- Holds two small motors side by side in the dry tail of a toy submarine.
- Datum: the motors' front faces, z = 0, with z aft along the hull's axis and y up.
- Motors: 7 x 14, at 9.2 to each side of the axis; nose 2.2 across, shaft 1. They slide in from the front of the boat, each with a 3 mm coupling already on its shaft.
- Each shaft then runs in a fixed bush 23 mm further aft, which must set the motor's angle.
- ABS tail: bore 29.5 across; three ribs inside it offer a seat at z = -6.8; a rib 3.6 wide hangs from the top down to y = 10.7.
- Load: 0.62 mN m from a stalled motor, and about 0.1 N of thrust.
- 100,000 a year.

The bush sets each shaft's line, so the carrier must hold the motors without forcing them. Its seats are 7.05 mm at the bottom and open by 0.7 degrees a side toward the mouth. A motor can lean a little, lines up with its bush, and is glued as it lies. The draft that lets the core out gives that freedom for nothing.

The loads are tiny: 0.62 mN m on a 3.5 mm radius is 0.18 N. Thin ABS is enough, and it cements to the tail. A 1.2 mm bulkhead, 29.4 mm across, rests on the tail's ribs. From it two cups, 9 mm outside and joined by a web, reach aft over 8 mm of each motor. Their floors stop the motors' faces, and 3.4 mm holes pass the couplings with 0.2 mm all round.

A notch rides on the tail's top rib and keeps the motors level. Opposite it, a flat sinks the gate's stub inside the rim.

The model, in build123d:

```python
"""Motor carrier. Along z from the motors' front faces: two cups on a bulkhead, whose notch rides on the tail's top rib. A motor slips in with its coupling and shaft,
and can lean a degree in the draft: it lines up with the shaft's bush, and is glued as it then lies."""

import math
from build123d import *

SIDES = (-1, 1)  # port, starboard
DRAFT = 0.7  # degrees, on cores
SLOPE = math.tan(math.radians(DRAFT))
LEAD_IN = 0.3
ROOT_R, GATE_ROOM = 0.6, 0.6  # where walls meet inside; over a gate's vestige
GLUE_GAP = 0.05
ON_END = (Align.CENTER, Align.CENTER, Align.MIN)
HANGING = (Align.CENTER, Align.CENTER, Align.MAX)
SCREW = (1.7, 5, 3.2, 1.4)
TIP_ROOM = 0.5
DECK_SCREWS = ((16.3, 16.6), (72.6, 17.1))  # distance aft of the boat's nose, height of the head's seat; the second goes into the tail's top rib
HULL_BOSS_W = 3.6
MOTOR_D = 7
MOTOR_SEAT_D = MOTOR_D + GLUE_GAP
COUPLING_PASS = 3.4
CARRIER_T = 1.2
CARRIER_R = 14.7
SLEEVE_D = 9
SLEEVE_LENGTH = 8
SHAFT_Y = 9.2


def level(z, x=0, y=0):
    return Plane(origin=(x, y, z))


notch = DECK_SCREWS[1][1] - SCREW[1] - TIP_ROOM - 1.2
with BuildPart() as carrier:
    with Locations((0, 0, -SLEEVE_LENGTH)):
        Cylinder(CARRIER_R, CARRIER_T, align=ON_END)
    with BuildSketch(level(CARRIER_T)) as cups:
        with Locations(*((side * SHAFT_Y, 0) for side in SIDES)):
            Circle(SLEEVE_D / 2)
        Rectangle(2 * SHAFT_Y, CARRIER_T)
        fillet(cups.vertices().filter_by_position(Axis.X, -SHAFT_Y, SHAFT_Y), 2 * ROOT_R)
    extrude(amount=-SLEEVE_LENGTH, taper=-DRAFT)
    face = carrier.faces().filter_by(Plane.XY).sort_by(Axis.Z)[1]
    fillet(face.inner_wires().edges(), ROOT_R)
    chamfer(carrier.edges().filter_by(GeomType.CIRCLE).group_by(SortBy.RADIUS)[-1].sort_by(Axis.Z)[-1], LEAD_IN - 0.05)
    with Locations((0, notch, -SLEEVE_LENGTH)):
        Box(HULL_BOSS_W + 0.4, CARRIER_R, CARRIER_T, align=(Align.CENTER, Align.MIN, Align.MIN), mode=Mode.SUBTRACT)
    split(bisect_by=Plane(origin=(0, GATE_ROOM - CARRIER_R, 0), z_dir=(0, 1, 0)), keep=Keep.TOP)  # a flat sinks the gate
    with Locations(*((side * SHAFT_Y, 0, 0) for side in SIDES)):
        Cone(MOTOR_SEAT_D / 2 + SLEEVE_LENGTH * SLOPE, MOTOR_SEAT_D / 2, SLEEVE_LENGTH, align=HANGING, mode=Mode.SUBTRACT)
        Cylinder(COUPLING_PASS / 2, CARRIER_T, align=ON_END, mode=Mode.SUBTRACT)
    with Locations(*((side * SHAFT_Y, 0, -SLEEVE_LENGTH) for side in SIDES)):
        Cone(MOTOR_D / 2 + LEAD_IN, MOTOR_SEAT_D / 2, 2 * LEAD_IN, align=ON_END, mode=Mode.SUBTRACT)

result = carrier.part
```
